Servo motor shaft. Distances in mm from the motor's mounting face, positive toward the rear.

- Output: 22 h6, tip at −55, key 6 × 6 × 40, M6 centre thread. The motor's foremost fixed face is at −5; a customer's hub must not rub on it.
- Seal for a 28 shaft, −4.5 to 1.5.
- Bearings: 30 × 62 × 16 from 6 to 22, located both ways, with a 1.5 circlip for a 30 shaft in front; 20 × 47 × 14 from 99 to 113.
- Rotor pack: bore 36, from 36 to 86, with a tab 5.9 wide reaching 2 into the bore. Press-on rings, bore 35.97, 4 thick, at each end. All go on from the rear.
- Fixed 16 hole from 115 to 118.
- Sensor hub: bore 8, 8 deep, starting at 121; two M3 set screws, 120° apart, bear at 125, one of them on the key's side.
- 980 N across at −27.5, 392 N inward, 21.5 N m, 3000 rpm.
- 20,000 a year.

Everything slides on from its own end, so the diameters fall both ways from one collar, 40 mm across, at 29 to 32 mm. It stops the front ring and, through it, the rotor pack.

C45 is turned, then ground on its seats; it also takes induction hardening under the seal lip. Stress is low: at the end of the keyway, counted as an 18.5 mm round, 980 × 15.5 / 622 = 24 MPa in bending.

The 22 mm end stops at −7, so a hub drawn up to the shoulder runs 2 mm clear. The 28 mm seal track ends at 2 mm, just past the seal. Both bearing seats are 0.01 mm over size. A 37 mm shoulder backs the front bearing, and a groove 28.6 mm across takes its circlip.

The rotor seat is 36.05 mm for a press fit. Its keyway is open to the rear, so the tab slides in. The tail has a flat for the set screw on the key's side; the other bears on the round.

CAD program (CadQuery, mm):

```python
"""Shaft."""

from math import radians, tan
import cadquery as cq

LEAD_IN = 0.5
PITCH = {3: 0.5, 4: 0.7, 5: 0.8, 6: 1}
FLANGE_T = 14
PILOT_H = 5
SEAL = (28, 40, 6)              # form AS of DIN 3760: shaft, bore, width
SEAL_X = -4.5
FRONT_BEARING = (30, 62, 16)    # 6206
FRONT_BEARING_X = 6
RETAINER_X = FRONT_BEARING_X + FRONT_BEARING[2]
HOUSING_L = 99
SHIELD_X = FLANGE_T + HOUSING_L
REAR_BEARING = (20, 47, 14)     # 6204
REAR_BEARING_X = 99
CORE_X, SHEET_T, SHEETS = 36, 0.5, 100
CORE_L = SHEET_T * SHEETS
SEAT_D = 36
PRESS_FIT = 0.05
TAB_KEY_W, TAB_KEY_DEPTH = 6, 2.5
BALANCE_T = 4
SHAFT_D, SHAFT_OUT = 22, 55
SHOULDER_X = -PILOT_H - 2       # a hub drawn up to the shoulder runs 2 clear of the shield
KEY_W, KEY_L, KEY_DEPTH, KEY_BACK = 6, 40, 3.5, 3
KEYWAY_W = KEY_W - 0.03         # P9
TRACK_END = SEAL_X + SEAL[2] + 0.5    # the seal's track runs on past its dust lip
END_TAP, TIP_CENTRE, TAIL_CENTRE = 18, 8, 3              # M6 and 60 degree centre holes
K5 = 0.01                       # on the bearing seats
CLIP_GROOVE_D = 28.6
CLIP_GROOVE_W = 1.6
COLLAR_D, COLLAR_W, SHOULDER_D, REAR_SHOULDER_D, NECK_D = 40, 3, 37, 26, 14
TAIL_X, TAIL_D, TAIL_L, TAIL_FLAT = 121, 8, 7, 0.5


def section(*points):
    """Half a section (r, z), to revolve about z."""
    return cq.Workplane("XZ").polyline(points).close()


def tapped(d, depth):
    """Half the section of a blind tapped hole that goes down from z = 0: thread, core drill, drill point."""
    core, drilled = (d - PITCH[d]) / 2, depth + 3 * PITCH[d]
    return section((0, 0), (d / 2, 0), (d / 2, -depth), (core, -depth), (core, -drilled), (0, -drilled - core / tan(radians(59))))


def tapped_hole(d, depth):
    return tapped(d, depth).revolve(360, (0, 0, 0), (0, 1, 0))


COLLAR_X = CORE_X - BALANCE_T
SEAT_END = CORE_X + CORE_L + BALANCE_T
KEY_X = KEY_BACK + KEY_L / 2 - SHAFT_OUT
STEPS = [    # diameter, from, to
    (SHAFT_D, -SHAFT_OUT, SHOULDER_X), (SEAL[0], SHOULDER_X, TRACK_END), (FRONT_BEARING[0] + K5, TRACK_END, RETAINER_X),
    (SHOULDER_D, RETAINER_X, COLLAR_X - COLLAR_W), (COLLAR_D, COLLAR_X - COLLAR_W, COLLAR_X), (SEAT_D + PRESS_FIT, COLLAR_X, SEAT_END),
    (REAR_SHOULDER_D, SEAT_END, REAR_BEARING_X), (REAR_BEARING[0] + K5, REAR_BEARING_X, SHIELD_X), (NECK_D, SHIELD_X, TAIL_X), (TAIL_D - 0.03, TAIL_X, TAIL_X + TAIL_L)]


def shaft_line():
    """The shaft's outline (r, z) from tip to tail, with a lead-in on each free edge."""
    line = []
    for k, (d, start, end) in enumerate(STEPS):
        r = d / 2
        line += [(r - LEAD_IN, start), (r, start + LEAD_IN)] if k == 0 or STEPS[k - 1][0] < d else [(r, start)]
        line += [(r, end - LEAD_IN), (r - LEAD_IN, end)] if k == len(STEPS) - 1 or STEPS[k + 1][0] < d else [(r, end)]
    return line


tail, cone = TAIL_X + TAIL_L, 0.5 / tan(radians(30))
part = section(
    (0, TIP_CENTRE * cone - SHAFT_OUT), (TIP_CENTRE / 2, -SHAFT_OUT), *shaft_line(), (TAIL_CENTRE / 2, tail), (0, tail - TAIL_CENTRE * cone)
).revolve(360, (0, 0, 0), (0, 1, 0))

groove = FRONT_BEARING_X - CLIP_GROOVE_W
part = part.cut(
    section((CLIP_GROOVE_D / 2, groove), (COLLAR_D, groove), (COLLAR_D, FRONT_BEARING_X), (CLIP_GROOVE_D / 2, FRONT_BEARING_X))
    .revolve(360, (0, 0, 0), (0, 1, 0))
)

part = part.cut(tapped_hole(6, END_TAP).rotate((0, 0, 0), (1, 0, 0), 180).translate((0, 0, -SHAFT_OUT)))

for floor, width, start, end in ((SHAFT_D / 2 - KEY_DEPTH, KEYWAY_W, KEY_X - KEY_L / 2, KEY_X + KEY_L / 2),
                                 (SEAT_D / 2 - TAB_KEY_DEPTH, TAB_KEY_W, CORE_X - TAB_KEY_W / 2, SEAT_END + TAB_KEY_W)):
    plane = cq.Plane(origin=(0, floor, (start + end) / 2), xDir=(0, 0, 1), normal=(0, 1, 0))
    part = part.cut(cq.Workplane(plane).slot2D(end - start, width).extrude(KEY_W))

# flat for the hub's set screw on the key's side
part = part.cut(
    cq.Workplane("XY")
    .box(TAIL_D, 2, TAIL_L, centered=(True, False, False))
    .translate((0, TAIL_D / 2 - TAIL_FLAT, TAIL_X + 1))
)

result = part
```
